Lip seals on an underwater vehicle's shafts need a hard surface to run on that can be replaced without scrapping the shaft. The ring sits on a 20 mm shaft, in a 12 mm gap between a ball bearing and a pulley, and is clamped there. The seal is 25 x 35 x 7 or 25 x 45 x 7 and lies 3 to 10 mm from the bearing; its outer lip touches at about 9 mm. It is pushed on over the ring from the pulley's side, back first. No water may creep along the shaft under the ring, at 1 bar in service and 1.5 bar in test. Speed stays under 130 rpm, with silt outside. The yearly need is 32.

Silt at the lip is what wears such a surface, so the ring is 316 for the seawater with hard chrome on top for the silt. It is turned from bar, then ground, chromed and polished.

The seal and the gap give 25 mm outside and 12 mm of length. The bore is 20.05 mm, a sliding fit, so the ring comes off by hand. That fit would leak, so the bearing's end has a recess 22.4 mm across and 2 mm deep for a 1.5 mm O-ring. The recess leaves 1.2 mm of height on the shaft and squeezes the cord by 20%.

The other end tapers to 22.5 mm over its last 2.5 mm. The seal arrives back first, and a square edge would nick its lips as they stretch over it. The taper starts 9.5 mm from the bearing, beyond the outer lip's line at about 9 mm, so both lips run on the full diameter.

The model, in OpenSCAD:

```openscad
// Shaft ring.

$fn = 96;

SLIP = 0.05;  // play of the ring on the shaft's diameter, added to the bore
GROOVE_W = 2;
GROOVE_DEPTH = 1.2;
SHAFT_D = 20;
RING_D = 25;
RING_L = 12;
RING_CONE = 2.5;

// The point at a distance from one point towards another.
function towards(from, to, distance) = from + distance * (to - from) / norm(to - from);

// Half section of a turned piece; a corner is [diameter, z] or [diameter, z, chamfer].
module half_section(corners) {
    n = len(corners);
    points = [for (c = corners) [c[0] / 2, c[1]]];
    polygon([
        for (k = [0 : n - 1])
            let (point = points[k], edge = corners[k][2])
            each is_undef(edge)
                ? [point]
                : [for (other = [points[(k + n - 1) % n], points[(k + 1) % n]]) towards(point, other, edge)]
    ]);
}

// The track of a lip seal. z = 0 lies against the bearing and holds the O-ring; the coned end enters the seal from behind.
module seal_ring(shaft, length) {
    bore = shaft + SLIP;
    recess = shaft + 2 * GROOVE_DEPTH;
    rotate_extrude()
        half_section([
            [recess, 0, 0.3],
            [RING_D, 0, 0.3],
            [RING_D, length - RING_CONE],
            [RING_D - RING_CONE, length],
            [bore, length, 0.3],
            [bore, GROOVE_W],
            [recess, GROOVE_W]
        ]);
}

seal_ring(SHAFT_D, RING_L);
```
